- Two of these carry a drilling machine's steel mount while it stands on the bench to be fitted out.
- Each lies against the underside of the mount's flat floor. The mount is 700 mm from front to back.
- Measured from one skid's centre line, bolt heads under the floor begin 48 mm to one side. A dust chute's clip begins 79 mm to the other. The second skid's centre line lies 45 mm inside the mount's side.
- The mount later stands on a trolley, with the floor's underside 55 mm above the rails. The skid stays on and must not touch them.
- Load: up to 15 kN on one skid, spread along its length, because the half-built machine overhangs to one side.
- It then works outdoors, in water and grit.
- 80 a year.

A long, low bearer with two flat faces is what stock box section already is. I take S355, 80 × 40 mm with a 4 mm wall, and saw it to the mount's full 700 mm.

Laid flat, it is 40 mm high and stays 15 mm clear of the trolley's rails. Its 80 mm width gives a steady foot and still leaves 8 mm to the bolt heads.

The two upright walls carry the load: 15,000 N / (2 × 4 × 700 mm²) = 2.7 MPa. The wall is therefore ample for strength and thick enough to weld easily to the floor.

The ends stay open. Their edges are broken by 0.3 mm inside and out, since hands reach them and paint has to hold there.

The model, in OpenSCAD:

```openscad
// Mount skid.

$fn = 96;

EDGE_BREAK = 0.3;
RAIL_W = 80;
RAIL_WALL = 4;
MOUNT_Y = [2890, 3590];
SKID_H = 40;

eps = 0.01;

// Hull of one child set at each corner centre of a rounded rectangle.
module corner_hull(width, height, radius) {
    hull()
        for (x = [-1, 1], y = [-1, 1])
            translate([x * (width / 2 - radius), y * (height / 2 - radius), 0])
                children();
}

// A tube whose ends lie open is chamfered inside and out.
module box_section(width, height, length, wall = RAIL_WALL) {
    bore_w = width - 2 * wall;
    bore_h = height - 2 * wall;

    difference() {
        corner_hull(width, height, 2 * wall) {
            cylinder(r = 2 * wall - EDGE_BREAK, h = length);
            translate([0, 0, EDGE_BREAK])
                cylinder(r = 2 * wall, h = length - 2 * EDGE_BREAK);
        }

        // bore
        translate([0, 0, -eps])
            corner_hull(bore_w, bore_h, wall)
                cylinder(r = wall, h = length + 2 * eps);

        // inner chamfers
        translate([0, 0, -eps])
            corner_hull(bore_w, bore_h, wall)
                cylinder(r1 = wall + EDGE_BREAK + eps, r2 = wall, h = EDGE_BREAK + eps);
        translate([0, 0, length - EDGE_BREAK])
            corner_hull(bore_w, bore_h, wall)
                cylinder(r1 = wall, r2 = wall + EDGE_BREAK + eps, h = EDGE_BREAK + eps);
    }
}

module mount_skid() {
    box_section(RAIL_W, SKID_H, MOUNT_Y[1] - MOUNT_Y[0]);
}

mount_skid();
```
